On top of each gantry column, four upright studs carry the runway and set its height. This part ties the studs to the column.

From the column's axis:
- Column: square tube, 320 mm outside, 4 mm wall, ending flat under this part.
- Four ribs, 10 mm thick, stand on two opposite sides of the tube at ±135 mm. They support this part from 160 to 245 mm out.
- Studs: M24, at ±272 mm in the ribs' direction and ±160 mm across. Each has a nut, 36 mm across flats, above and below, and needs about 1 mm of sideways play.

Up to 30 kN pushes or pulls on a stud when a loaded axis strikes its buffers. Indoor use, painted; 80 a year.

Each stud sits just past the end of a rib, so this is a plate with four short overhangs. From rib end to stud it is 37 mm: 30 kN × 37 mm = 1.1 kN m. Over 80 mm of width, 20 mm of plate takes that at about 210 MPa, still inside S235.

The plate is 610 by 410 mm, which leaves 33 mm from a stud's axis to the end and 45 mm to the side, enough for the nuts to bear fully. The 26 mm holes give the studs their play.

Over the hollow tube the plate does little, so a 295 mm square window removes about 14 kg. It still leaves a ledge inside the tube's wall. The plate is laser-cut, holes included, and welded to tube and ribs.

The part in CadQuery (millimetres):

```python
"""Head plate."""

import cadquery as cq

BOTH = (-1, 1)
CLEAR = {4: 4.5, 5: 5.5, 6: 6.6, 8: 9, 10: 11, 12: 13.5, 16: 17.5, 24: 26}
HEAD_L = 610
HEAD_W = 410
HEAD_T = 20
HEAD_WINDOW = 295
SADDLE_X = 272
STUD_Y = 160

window = (
    cq.Workplane("XY")
    .rect(HEAD_WINDOW, HEAD_WINDOW)
    .extrude(HEAD_T)
    .edges("|Z")
    .fillet(30)
)

plate = (
    cq.Workplane("XY")
    .rect(HEAD_L, HEAD_W)
    .extrude(HEAD_T)
    .edges("|Z")
    .fillet(20)
    .cut(window)
    .faces(">Z")
    .workplane(origin=(0, 0, HEAD_T))
    .pushPoints([(i * SADDLE_X, j * STUD_Y) for i in BOTH for j in BOTH])
    .hole(CLEAR[24])
)

result = plate
```
